Thermometers, gas tubes and condensers with ISO 383 14/23 cones (14.5 mm at the mouth, 1 in 10 on diameter, 23 mm deep) plug into small necks on a laboratory flask, and this part is the seat they plug into. Its lower end continues a borosilicate glass tube, 17 mm outside and 13.4 mm bore, on the same axis; a 12 mm probe must pass right through, a size 14 joint clip must hold the fitting, and the rim may be up to 28 mm across before it crowds the user's fingers. With three to a flask we need 6,000 a year, each good for 35 N pushed in, 15 N sideways at the mouth, acids, solvents and -70 to 180 C.

Since it continues a borosilicate tube, I make it from borosilicate 3.3 tube of the same 17 mm diameter and 1.8 mm wall, and fuse it on. The tube is rolled onto a tapered plug on the glass lathe, annealed, then ground to the standard taper.

The taper ends at 12.2 mm, which passes the 12 mm probe with only 0.2 mm to spare, so each socket is tried with a 12 mm rod. Below it the bore opens to 13.4 mm, so a cone's tip doesn't touch.

I leave 20 mm of shank under the taper. That keeps the torch away from the ground face, so grinding is done on a small loose piece and not on a whole flask. The price is leverage: 15 N at the mouth, 43 mm above the seam, gives 15 x 43 / 296 mm³ = 2.2 MPa in the tube, well under the 7 MPa allowed for this glass.

A bead 20 mm across and 6 mm high stands 1.5 mm proud of the neck for the clip.

CAD program (OpenSCAD, mm):

```openscad
// Side socket.

$fn = 96;

taper = 1 / 10;

mouth = 14.5;
ground = 23;
length = 43;
tube = 17;
wall = 1.8;
waist = 16;
neck = 17;
bead = 20;
bead_h = 6;
rim = 1.5;

lead_in = 0.8;  // rounded edge of the mouth
run_out = 3;  // the bore opens below the taper, so that a cone's tip runs free
run_out_blend = 4;
bead_root = 0.5;  // blend under the bead, where a joint clip catches

foot = length - ground;
under = length - bead_h;
bore_r = tube / 2 - wall;

// Shank, waist and clip bead from the seam upward, as [r, z, rounding].
socket_outside = [
    [tube / 2, 0, 0],
    [tube / 2, foot - run_out, run_out_blend],
    [waist / 2, foot, run_out_blend],
    [neck / 2, under, bead_root],
    [bead / 2, under + bead_h / 4, 1.5 * rim],
    [bead / 2, length, rim]
];

// Ground taper, run-out and shank from the mouth downward, as [r, z, rounding].
socket_bore = [
    [mouth / 2, length, lead_in],
    [(mouth - ground * taper) / 2, foot, 0],
    [bore_r, foot - run_out, run_out_blend],
    [bore_r, 0, 0]
];

function unit(v) = v / norm(v);
function xy(corner) = [corner[0], corner[1]];

// Points of the arc that rounds corner p between its neighbours.
function rounded(before, p, after, r) =
    r == 0 ? [p] :
    let (
        a = unit(before - p),
        b = unit(after - p),
        half = acos(a * b) / 2,
        centre = p + unit(a + b) * r / sin(half),
        start = p + a * r / tan(half) - centre,
        from = atan2(start[1], start[0]),
        sweep = (cross(-a, b) > 0 ? 1 : -1) * (180 - 2 * half),
        steps = max(4, ceil(abs(sweep) * $fn / 360))
    )
    [for (i = [0 : steps])
        centre + r * [cos(from + sweep * i / steps), sin(from + sweep * i / steps)]];

// The face within a list of rounded corners.
module section(corners) {
    n = len(corners);
    polygon([
        for (i = [0 : n - 1])
            each rounded(xy(corners[(i + n - 1) % n]), xy(corners[i]),
                         xy(corners[(i + 1) % n]), corners[i][2])
    ]);
}

rotate_extrude()
    section(concat(socket_outside, socket_bore));
```
